Fifteen tubes a year are needed for the lower half of a walker's telescopic posts. Each joins a pivot piece at the foot to a guide head above.

With the foot end as datum, the pivot piece enters by a plug 24.7 mm across and 24 mm long, and a 4 mm cross pin goes through at 12 mm. The head enters the other end by a 24.7 mm spigot 20 mm long. Their shoulders stand 240 mm apart and press on the tube's ends; both are 28 mm across. Plug and spigot are to be bonded.

Inside, a sliding rod with a 22.7 mm snap ring must pass freely. 

The worst load is 1.1 kN along the tube, together with 60 N m of bending near the foot. People touch it daily, indoors.

This is a length of standard tube, so I saw and face it from 6061-T6 and drill the pin hole in a jig.

A 25 mm bore leaves 0.15 mm round the plugs for adhesive and more than 1 mm round the snap ring. A wall of 1.5 mm brings the outside to 28 mm, flush with both shoulders, so they bear all round on the flat, 0.9 mm wide, that the broken edges leave. The thrust is small: 1,100 N is 9 MPa on the wall's 125 mm², and 15 MPa on the 75 mm² of flat.

Bending decides the wall. The weakest place is the pin hole, where the tube alone keeps about 635 mm³ of section modulus: 60,000 / 635 = 94 MPa, with the plug inside to help. That is well below the yield of 6061-T6.

The faced ends are 240 mm apart and square, because the thrust passes through them and not through the glue. Their edges are broken by 0.3 mm. A turned line, 0.2 mm deep, runs round the tube 40 mm from the foot.

The model, in FreeCAD:

```python
"""Lower tube."""

import FreeCAD as App
import Part
from FreeCAD import Vector

TUBE_D, TUBE_WALL = 28, 1.5
SEAM_AT, SEAM_R, SEAM_DEPTH = 40, 1.5, 0.2  # a turned line near the foot end
TUBE_Z = 25
EYE_PIN_D = 4
EYE_PIN_Z = 37
KNURL_Z = 265
LOWER_L = KNURL_Z - TUBE_Z


def tube_section(length):
    outer, inner = TUBE_D / 2, TUBE_D / 2 - TUBE_WALL
    section = Part.makeCylinder(outer, length).cut(Part.makeCylinder(inner, length))
    rims = [e for e in section.Edges if isinstance(e.Curve, Part.Circle)]
    return section.makeChamfer(0.3, rims)


length = LOWER_L
pin_z = EYE_PIN_Z - TUBE_Z
seam_z = SEAM_AT

tube = tube_section(length)
seam = Part.makeTorus(TUBE_D / 2 - SEAM_DEPTH + SEAM_R, SEAM_R, Vector(0, 0, seam_z))
tube = tube.cut(seam)
pin_hole = Part.makeCylinder(EYE_PIN_D / 2, 2 * TUBE_D, Vector(-TUBE_D, 0, pin_z), Vector(1, 0, 0))
tube = tube.cut(pin_hole)

result = tube
Part.show(result)
```
